Link the hip to the knee on a 2.3 kg humanoid, with one part for both legs: 600 a year.

Datum is the hip pitch axis at the leg's middle; x sideways, y back, z up. Two 19 mm servo discs face outward at x = ±25, each with four M2.5 threads on a 14 mm circle and a centre screw in a 6.2 mm recess. Only one is driven. The knee axis is at z = −78. The knee servo sits in a bracket whose flat front is at y = −15.5, with M2.5 nuts at x = ±9.5, z = −49.5 and −59. The servo itself reaches forward to y = −10 and down to z = −88.

Between the discs, the hip servo and its lead clip sweep 35 mm about the hip axis. The shin's cheeks run at x = ±25 to ±26.5, and their tops rise to 13.5 mm above the knee axis as it bends. The other leg is close, so keep within x = ±28.5, with 1.4 mm screw heads.

A stalled servo puts in 2.9 N m. Expect knocks to the knee from falls, indoors.

The torque enters at one disc, so a single cheek must be able to carry it, and the front must tie both cheeks together. A U of 1.5 mm 5052 sheet, laser-cut and bent, gives that in one piece.

**Cheeks.** They lie against the discs, with outer faces at x = ±26.5. Screw heads reach 27.9, inside the limit. At the neck each is 15.5 mm wide: 2,900 N mm / 60 mm³ = 48 MPa, about a quarter of 5052-H32's yield. They end at z = −64, 14 mm above the knee, and so clear the shin's tops. The windows only save mass.

**Front shield.** It lies on the knee bracket with its outer face at y = −17 and takes four M2.5 screws. It starts at z = −34, more than 37 mm from the hip axis, outside the servo's sweep. It runs down to z = −83, past the knee axis, so that in a fall flat on the front it meets the floor before the servo does. In a fall on to bent knees, with the thigh upright, it doesn't: the servo reaches 5 mm lower. There the shin lands first, as its front lies 14.5 mm from the knee axis and the servo's end only 10 mm.

The part is symmetrical, so it fits either leg.

CAD program (FreeCAD, mm):

```python
"""Thigh."""

import math
import FreeCAD as App
import Part
from FreeCAD import Vector

T = 1.5
K = 2 * T  # from the outer corner of a bend to where the flat begins; the inner radius is one thickness
M25_FREE = 2.7
DISC_PITCH_R = 7
CENTRE_HOLE, SPARE_HOLE = 6.5, 2
LEG_DISC = 25
LIMB_X = LEG_DISC + T
SHIELD_Y, SHIELD_BENDS = 17, (-64, -43)
SHIELD_SCREWS = [(x, z) for x in (-9.5, 9.5) for z in (-49.5, -59)]


def polygon(corners):
    """A face through the corners, each rounded by its radius if it has one."""
    marks, edges = [], []
    for before, corner, after in zip([corners[-1], *corners], corners, [*corners[1:], corners[0]]):
        at = Vector(corner[0], corner[1], 0)
        back = (Vector(before[0], before[1], 0) - at).normalize()
        on = (Vector(after[0], after[1], 0) - at).normalize()
        radius, half = (corner[2] if len(corner) > 2 else 0), back.getAngle(on) / 2
        reach = radius / math.tan(half)
        middle = at + (back + on).normalize() * (radius / math.sin(half) - radius) if radius else None
        marks.append((at + back * reach, middle, at + on * reach))
    for (start, middle, end), following in zip(marks, [*marks[1:], marks[0]]):
        if middle is not None:
            edges.append(Part.Arc(start, middle, end).toShape())
        if (following[0] - end).Length > 1e-6:
            edges.append(Part.LineSegment(end, following[0]).toShape())
    return Part.Face(Part.Wire(edges))


def soft(corners, radius=0.5):
    return [(*c, radius)[:3] for c in corners]


def flipped(corners):
    return [(-c[0], *c[1:]) for c in reversed(corners)]


def both(half):
    """A symmetric outline from its half."""
    return half + flipped(half)


def ring(d, turn=0):
    """Four holes on the discs' screw circle."""
    return [(DISC_PITCH_R * math.cos(a), DISC_PITCH_R * math.sin(a), d) for a in (math.radians(turn + 90 * k) for k in range(4))]


def disc_holes():
    return [(0, 0, CENTRE_HOLE), *ring(M25_FREE), *ring(SPARE_HOLE, 45)]


def shape(outline, windows, holes):
    """A face: the outline less windows and holes; holes are (u, v, diameter)."""
    cuts = [polygon(window) for window in windows]
    for u, v, d in holes:
        circle = Part.Circle(Vector(u, v, 0), Vector(0, 0, 1), d / 2)
        cuts.append(Part.Face(Part.Wire([circle.toShape()])))
    return polygon(outline).cut(cuts).Faces[0]


PLANES = {
    "x": (App.Rotation(Vector(1, 1, 1), 120), Vector(1, 0, 0)),
    "y": (App.Rotation(Vector(1, 0, 0), 90), Vector(0, 1, 0)),
    "z": (App.Rotation(), Vector(0, 0, 1)),
}


def prism(axis, start, end, face):
    """Extrudes a face along an axis; its (u, v) are the two other axes in their order."""
    turn, way = PLANES[axis]
    placed = face.transformed(App.Placement(way * min(start, end), turn).toMatrix())
    return placed.extrude(way * abs(end - start))


def wall(axis, outer, face):
    """A flat of sheet with its outer face at that coordinate."""
    return prism(axis, outer, outer - math.copysign(T, outer), face)


def bend(axis, span, corner, outward):
    """A bend along an axis round the outer corner (u, v), which points outward by those signs."""
    centre = Vector(corner[0] - K * outward[0], corner[1] - K * outward[1], 0)

    def arc(r):
        return [centre + Vector(outward[0] * math.cos(a), outward[1] * math.sin(a), 0) * r for a in (0, math.pi / 4, math.pi / 2)]

    inner, outer = arc(T), arc(2 * T)
    profile = Part.Wire([
        Part.Arc(*inner).toShape(),
        Part.LineSegment(inner[2], outer[2]).toShape(),
        Part.Arc(*outer[::-1]).toShape(),
        Part.LineSegment(outer[0], inner[0]).toShape(),
    ])
    return prism(axis, *span, Part.Face(profile))


front, edge, (low, high) = K - SHIELD_Y, LIMB_X - K, SHIELD_BENDS
outline = [(-16.5, 10.5, 2), (10, 22, 3), (16, 10, 3), (15.5, -4, 5), (5, -21, 8), (3.5, -32, 4), (8, -41, 3), (8, -61, 2), (3, low, 2), (front, low), (front, high), (-12, high), (-12, -24, 5), (-16.5, -13, 5)]
windows = [soft([(-5.5, -13.5), (1.5, -13.5), (-0.5, -26), (-5.5, -30)]), soft([(-7, -41), (-1.5, -37), (2.5, -45), (2.5, -51), (-7, -52.5)])]
shield = both([(13, -34, 2), (edge, -40, 1), (edge, low), (18.5, low, 1), (12, -83, 3)])
crown, vent = soft(both([(3, -38.5), (8, -42.5), (4.5, -47)])), soft([(3.5, -65), (10.5, -68), (9, -75), (6, -78.5), (3.5, -75)])

part = wall("y", -SHIELD_Y, shape(shield, [crown, vent, flipped(vent)], [(*at, M25_FREE) for at in SHIELD_SCREWS]))
limbs = []
for s in (-1, 1):
    limbs.append(bend("z", SHIELD_BENDS, (s * LIMB_X, -SHIELD_Y), (s, -1)))
    limbs.append(wall("x", s * LIMB_X, shape(outline, windows, disc_holes())))

result = part.multiFuse(limbs).removeSplitter()
Part.show(result)
```
